Design the load-bearing part of the lever that plugs and unplugs a server's drive tray. Datum: the pivot's axis, and mid-height of the lever.

The 2 mm pin passes a barrel ±10.8 mm high. To the left, 6.25 mm away, is a fixed steel wall 1.5 mm thick; beyond it the next tray moves. Beyond ±10 mm of height the wall has posts, whose edges are 1.25 and 3.5 mm in front of the axis. Shut, the lever hooks behind them. Opening must push the tray out by more than 4.3 mm against 50 N, by 85 degrees. There it meets lugs, ±10.8 to ±12.1 mm high, 5.2 to 9.5 mm from the axis, on a ray 40 degrees behind due right.

A catch nose 6 mm high enters the tip from the right, 71 mm from the axis, its rear face 0.7 mm in front of it. A slotted plastic face lies 4.7 mm in front, on 2 mm pegs 7.1 and 65.8 mm right, ±3.8 high. Air must pass. 60,000 a year.

The claws must be small and hard, so the core is 1.0 mm quarter-hard 304 stainless strip, blanked and formed on a multi-slide. It is a channel 24 mm high whose two flanges pass above and below the barrel.

Each flange carries a claw of 7.7 mm radius. It grips the post by 1.4 mm and ends 0.05 mm short of the next tray's space. Between claw and heel, a hub of 6.2 mm radius runs along the wall and keeps the claw from going further.

The heels meet the posts at 48 degrees, and by 85 degrees have pushed the tray out 4.8 mm. With the hand 65 mm out, 50 N at the heels takes 6 N. Tails on the flanges then lie on the lugs.

The tip is folded back, with a 7 mm window for the nose. A 52 x 16 mm opening passes air, and four 2.2 mm holes take the pegs.

The part in CadQuery (millimetres):

```python
"""Lever core.

The pivot's axis is at x = -46.3, y = 5.5, and the lever's mid-height at z = 15.4; x points right, y to the rear and z up.
"""

from math import cos, radians, sin, sqrt
import cadquery as cq

T, R = 1, 1  # thickness of the strip and its inner bend radius
BAY, DIVIDER_T = 106.6, 1.5
POST_Y = (2, 4.25)
TRAY_Z = 15.4
FRONT_Y = -1
PIVOT = (-46.3, 5.5)
PIN_D = 2
LEVER_X = (-42.7, 26.6)
LEVER_T = 1.8
CORE_HALF = 12
CORE_Y = FRONT_Y + LEVER_T
SLOT_X = -39.2
SLOT_PITCH = (3.26, 1.9)
LEVER_PEGS = [(SLOT_X + c * SLOT_PITCH[0], TRAY_Z + r * SLOT_PITCH[1]) for c in (0, 18) for r in (-2, 2)]
CLAW_R, CLAW_PLAY, LEVER_FREE, LEVER_OPEN = 7.7, 0.3, 48, 85  # the heels meet the posts at LEVER_FREE
HUB_R = (BAY - DIVIDER_T) / 2 + PIVOT[0] - 0.05  # between claw and heel the hub runs on the post's side, which keeps the claw out of the next bay
STOP_R, STOP_ANGLE = (5.2, 9.2), 40  # where the open lever's tails lie on their lugs
HOUSING_FLOOR = 4.9


def span(middle, size):
    return middle - size / 2, middle + size / 2


def block(x, y, z):
    """A box between two values on each axis."""
    return cq.Workplane("XY", origin=(x[0], y[0], z[0])).box(x[1] - x[0], y[1] - y[0], z[1] - z[0], centered=False)


def from_pivot(left, back, turn=0):
    """A point of the shut lever that lies so far left of and behind the pivot when it is open by turn."""
    c, s = cos(radians(turn)), sin(radians(turn))
    return PIVOT[0] - left * c - back * s, PIVOT[1] - left * s + back * c


root, tip = LEVER_X[0] + 0.5, LEVER_X[1] - 0.3
low, high = span(TRAY_Z, 2 * CORE_HALF)
front, rear = POST_Y[0] - PIVOT[1], POST_Y[1] - PIVOT[1] + CLAW_PLAY
claw_tip, heel_tip = (sqrt(CLAW_R ** 2 - back ** 2) for back in (rear, front))
claw = [from_pivot(0, rear), from_pivot(claw_tip, rear), from_pivot(CLAW_R, 0, -10), from_pivot(5.5, 4), from_pivot(5.4, 7.2),
        *(from_pivot(-r, 0, LEVER_OPEN + STOP_ANGLE) for r in (STOP_R[1], 2))]
heel = [from_pivot(*p, LEVER_FREE) for p in ((2, -0.5), (5, front), (heel_tip, front), (5.7, front - 1.5), (-0.5, front + 0.7))]
arm = [(PIVOT[0], CORE_Y + T + R + 1), (root, CORE_Y + T + R + 1), (root + 7, 7.5), (root + 1, 7.5), (root - 2, 9.5), (PIVOT[0] - 3, 9.5)]

# channel, bent along both long edges
channel = (
    block((root, tip - 2), (CORE_Y, 7.5), (low, high)).edges("|X and <Y").fillet(R + T)
    .cut(block((root, tip - 2), (CORE_Y + T, 7.5), (low + T, high - T)).edges("|X and <Y").fillet(R))
)

# tab, bent back at the tip
tab_z, tab_end = span(TRAY_Z, 14), HOUSING_FLOOR + 2.5
tab = (
    block((tip - 3, tip), (CORE_Y, tab_end), tab_z).edges("|Z and >X and <Y").fillet(R + T)
    .cut(block((tip - 3, tip - T), (CORE_Y + T, tab_end), tab_z).edges("|Z and >X and <Y").fillet(R))
)

# hub with claw and heel, one on each flange
flange = cq.Workplane("XY", origin=(0, 0, low))
hub_end = LEVER_FREE + 38
hub = (
    flange.moveTo(*PIVOT)
    .lineTo(*from_pivot(HUB_R, 0))
    .threePointArc(from_pivot(HUB_R, 0, hub_end / 2), from_pivot(HUB_R, 0, hub_end))
    .close()
    .extrude(T)
    .union(flange.moveTo(*PIVOT).circle(3).extrude(T))
)
for outline in (arm, claw, heel):
    hub = hub.union(flange.polyline(outline).close().extrude(T))
hub = hub.cut(flange.moveTo(*PIVOT).circle(PIN_D / 2 + 0.075).extrude(T))

core = channel.union(tab).union(hub).union(hub.translate((0, 0, high - low - T)))

# window, notch at the tip and peg holes
sheet_y = span(CORE_Y + T / 2, 2 * T)
core = (
    core.cut(block(span(-9.8, 52), sheet_y, span(TRAY_Z, 16)).edges("|Y").fillet(1))
    .cut(block((tip - 3.5, tip), (CORE_Y, HOUSING_FLOOR), span(TRAY_Z, 7)))
    .cut(cq.Workplane("XZ", origin=(0, CORE_Y + T / 2, 0)).pushPoints(LEVER_PEGS).circle(2.2 / 2).extrude(T, both=True))
)

result = core
```
